- Holds a satellite positioning module out beside a racing drone's body, where it can see past the battery.
- Datum: midway between two upright posts, 5 mm across, at x = ±26.5; y outward from the body, z from the floor plate. The posts are 28 mm high, plain for 5 mm at each end and knurled between, where they are no thicker. The ceiling is fitted after this part.
- Module: 18 x 18 mm, 5 g, aerial upward. Parts under its board hang down 2.9 mm. Its lead runs inward to the body.
- The battery's strap reaches y = 8 above the ceiling.
- Two propeller discs, 127 mm across, turn 20 mm above the floor, centred at x = ±68, y = 74.
- It goes on by hand and must not slip down the posts in a 20 g landing.
- 100 a year; dry outdoor use.

The free space lies between the two propeller discs, so the tray sits near the middle, centred 18 mm outward. Its nearest corner clears a disc by 8 mm, and the module clears the strap.

PA12, printed from powder, lets signals through and forms tray, band and eyes in one piece without supports.

The tray is 21 mm square with an 18.4 mm pocket. Its floor has a 15.5 mm opening, so the board rests on its rim and the parts beneath hang free. The board is glued to the rim, as the pocket is only 1 mm deep and open above. A band 8 mm high reaches from tray to posts, with an opening in its lower edge for the lead.

An eye grips each post in a 6.5 mm long land, reamed to 4.9 mm and slit by 1.3 mm so that it slides on by hand. About 3.6 mm of the land bears on the post's plain end; the rest is lead-in or lies over the knurl. I don't rely on grip alone in a landing: the rear eye runs down as a leg to the floor plate. Its lower bore is 5.9 mm and slides free. The eyes end 0.4 mm below the ceiling.

CAD program (CadQuery, mm):

```python
"""Satellite holder. Slides onto the two posts until its leg stands on the floor plate. The origin lies between the posts at the band's lower edge, 18 mm above the floor plate; +x points forward and +y toward the body, against the brief's y."""

import cadquery as cq

LEAD_IN = 0.5
ARM_T = 5
PLATE_T = 2
STANDOFF_D = 5
STANDOFF_L = 28
POST_X = 26.5
POST_Y = 14
FLOOR_Z = ARM_T + PLATE_T
ROOF_Z = FLOOR_Z + STANDOFF_L
EYE_D = 8.2
EYE_BORE = 5.9
EYE_LAND = 6.5
GRIP, SLIT, PRINT_PLAY = 0.1, 1.3, 0.4
SATELLITE_X = -2.5
SATELLITE_Y = -32
SATELLITE_Z = 33
SATELLITE_W = 18
PATCH_W = 15.5
TRAY_W, TRAY_Z, TRAY_H, BAND_Z, BAND_T = 21, 26.5, 7.5, 25, 2
ON_BASE = (True, True, False)


def make_seat(d, length):
    """The room of a seat that grips a diameter d, led in at both ends."""
    r = (d - GRIP) / 2
    return (
        cq.Workplane("XZ")
        .polyline([(0, 0), (r + LEAD_IN, 0), (r, LEAD_IN), (r, length - LEAD_IN), (r + LEAD_IN, length), (0, length)])
        .close()
        .revolve(360, (0, 0), (0, 1))
    )


x, y = SATELLITE_X, SATELLITE_Y + POST_Y
wall, height, foot, top = y + TRAY_W / 2, SATELLITE_Z - BAND_Z, FLOOR_Z - BAND_Z, ROOF_Z - PRINT_PLAY - BAND_Z
land = make_seat(STANDOFF_D, EYE_LAND)

inside = (
    cq.Workplane(origin=(0, wall + BAND_T, 0))
    .box(2 * (POST_X - 2), -wall - BAND_T, height, centered=(True, False, False))
    .edges("|Z and <Y").fillet(1)
)
holder = (
    cq.Workplane(origin=(0, wall, 0))
    .box(2 * (POST_X + 2), -wall, height, centered=(True, False, False))
    .edges("|Z and <Y").fillet(4)
    .cut(inside)
)

for post, bottom in ((POST_X, 0), (-POST_X, foot)):  # the rear eye runs down as the leg
    base = cq.Workplane(origin=(post, 0, bottom))
    holder = (
        holder
        .union(base.circle(EYE_D / 2).extrude(top - bottom))
        .cut(base.circle(EYE_BORE / 2).extrude(top - bottom - EYE_LAND))
        .cut(base.box(SLIT, EYE_D, top - bottom, centered=(True, False, False)))
        .cut(land.translate((post, 0, top - EYE_LAND)))
    )

tray_base = cq.Workplane(origin=(x, y, TRAY_Z - BAND_Z))
tray = (
    tray_base.box(TRAY_W, TRAY_W, TRAY_H, centered=ON_BASE)
    .edges("|Z").fillet(1.5)
    .cut(tray_base.box(PATCH_W, PATCH_W, TRAY_H, centered=ON_BASE).edges("|Z").fillet(1))
)
pocket = cq.Workplane(origin=(x, y, height)).box(
    SATELLITE_W + PRINT_PLAY, SATELLITE_W + PRINT_PLAY, TRAY_H, centered=ON_BASE
)
lead_way = cq.Workplane(origin=(0, wall, 0)).box(10, 8, 4.8, centered=ON_BASE)  # way for the module's lead

result = holder.union(tray).cut(pocket).cut(lead_way)
```
